A welding torch sits on a block of phenolic laminate, which two M6 screws clamp to a metal bracket. Laminate strips easily, so the threads have to be in a separate piece on the block's far side.

Distances run from the block's rear edge:

- Screws at 8 and 23 mm, on the block's centre line; M6 x 40.
- Bracket and block together are 33 mm thick.
- The block is 30 mm wide. Its flat top runs from 2 to 28.8 mm, where a fillet rises to a step.
- The torch's handle passes 26 mm above the flat.
- A knock brings up to 15 N m before the mount gives way.
- A broken block is renewed on site, so the threads must stand being used again.
- Dry, but with spatter; 400 a year.

The screws have 40 - 33 = 7 mm left beyond the block. A plate 6 mm thick uses six full turns of M6 thread, and the tip shows by 1 mm, so one can see that the thread is full.

S235 is strong enough, and a flat outline with two tapped holes is quick to laser cut. Zinc keeps the threads from rusting until then.

The plate covers nearly all of the flat, to spread the clamping over the laminate: 26.5 mm long and 26 mm wide. It begins at 2 mm, where the block's rounded edge ends, and stops at 28.5, just short of the fillet, so it can't ride up on it.

CAD program (build123d, mm):

```python
"""Block plate. The block's rear edge is at x = 299, its centre line at y = 0, and its flat top at z = 0."""

import math
from collections import namedtuple
from build123d import *

PX = (1, 0, 0)
PY = (0, 1, 0)
PZ = (0, 0, 1)
LEAD_IN = 0.5
PITCH = {3: 0.5, 4: 0.7, 5: 0.8, 6: 1, 8: 1.25, 10: 1.5, 12: 1.75, 16: 2}
TAP_DRILL = {3: 2.5, 4: 3.3, 5: 4.2, 6: 5, 8: 6.8, 10: 8.5, 12: 10.2}
Cut = namedtuple("Cut", "kind way spots size depth")


def facing(origin, way):
    """The plane at origin that looks along way."""
    way = Vector(way)
    across = Vector(PY if abs(way.X) > 0.9 else PX)
    return Plane(origin, across - way * across.dot(way), way)


def cutter(kind, size, depth):
    """What one feature takes out, below z = 0 (stock: above it)."""
    if kind == "face":
        return prism(box(-size[0] / 2, size[0] / 2, -size[1] / 2, size[1] / 2), 0, depth)
    if kind == "pocket":
        return prism(box(-size[0] / 2, size[0] / 2, -size[1] / 2, size[1] / 2, size[2]), 0, -depth)
    if kind in ("spigot", "groove"):
        return Solid.revolve(Plane.XZ * Face(outline(box(size[0] / 2, size[1] / 2, -depth, 1))), 360, Axis.Z)
    r, floor = size / 2, depth if kind == "skim" else -depth
    wall = [(r + LEAD_IN, 0), (r, -LEAD_IN), (r, floor)] if kind == "seat" else [(r, 0), (r, floor)]
    if kind == "lead":
        wall[0] = (r + depth * math.tan(math.radians(30)), 0)
    if kind == "tap":
        wall += [(TAP_DRILL[size] / 2, floor), (TAP_DRILL[size] / 2, floor - 2 * PITCH[size])]
    return Solid.revolve(Plane.XZ * Face(Wire.make_polygon([(0, 0), *wall, (0, wall[-1][1])])), 360, Axis.Z)


def machine(cuts):
    """Takes the listed features out of the part that is being built."""
    for kinds in (("face", "skim", "pocket"), ("spigot", "seat", "bore"), ("groove", "ease", "lead", "spot", "drill", "ream", "tap", "nut"), ("undercut",)):
        if tools := [facing(s, c.way).location * cutter(c.kind, c.size, c.depth) for c in cuts if c.kind in kinds for s in c.spots]:
            add(tools, mode=Mode.SUBTRACT)


def outline(corners, inset=0.0, z=0.0):
    """A closed wire through corners (x, y, radius), listed anticlockwise, moved in by inset."""
    points, runs = [Vector(c[0], c[1], z) for c in corners], []
    for k, (point, corner) in enumerate(zip(points, corners)):
        a, b = (point - points[k - 1]).normalized(), (points[(k + 1) % len(points)] - point).normalized()
        turn = math.atan2(a.cross(b).Z, a.dot(b))
        inward = Vector(PZ).cross(a + b).normalized()
        point += inward * (inset / math.cos(turn / 2))
        if len(corner) < 3 or not corner[2]:
            runs.append([point])
            continue
        radius = max(corner[2] - math.copysign(1, turn) * inset, 0.5)
        reach = radius * abs(math.tan(turn / 2))
        runs.append([point - a * reach, point + inward * math.copysign(radius / math.cos(turn / 2) - radius, turn), point + b * reach])
    edges = []
    for before, run in zip(runs[-1:] + runs, runs):
        edges += [Edge.make_line(before[-1], run[0])] + ([Edge.make_three_point_arc(*run)] if len(run) > 1 else [])
    return Wire(edges)


def box(x0, x1, y0, y1, radius=0):
    return [(x0, y0, radius), (x1, y0, radius), (x1, y1, radius), (x0, y1, radius)]


def prism(corners, z0, z1):
    return Solid.extrude(Face(outline(corners, z=z0)), (0, 0, z1 - z0))


Plate = namedtuple("Plate", "corners thick holes", defaults=((),))
BLOCK_SCREW_X = (307, 322)
BLOCK_PLATE = Plate(box(301, 327.5, -13, 13, 2), 6)  # the block is clamped between this and the bracket, so no thread lies in laminate
BLOCK_PLATE_CUTS = [Cut("nut", PZ, [(x, 0, BLOCK_PLATE.thick) for x in BLOCK_SCREW_X], 6, BLOCK_PLATE.thick)]
plate = BLOCK_PLATE
cuts = BLOCK_PLATE_CUTS

with BuildPart() as piece:
    with BuildSketch():
        add(Face(outline(plate.corners)))
        for points, d in plate.holes:
            with Locations(*[p[:2] for p in points]):
                Circle(d / 2, mode=Mode.SUBTRACT)
    extrude(amount=plate.thick)
    machine(cuts)

result = piece.part
```
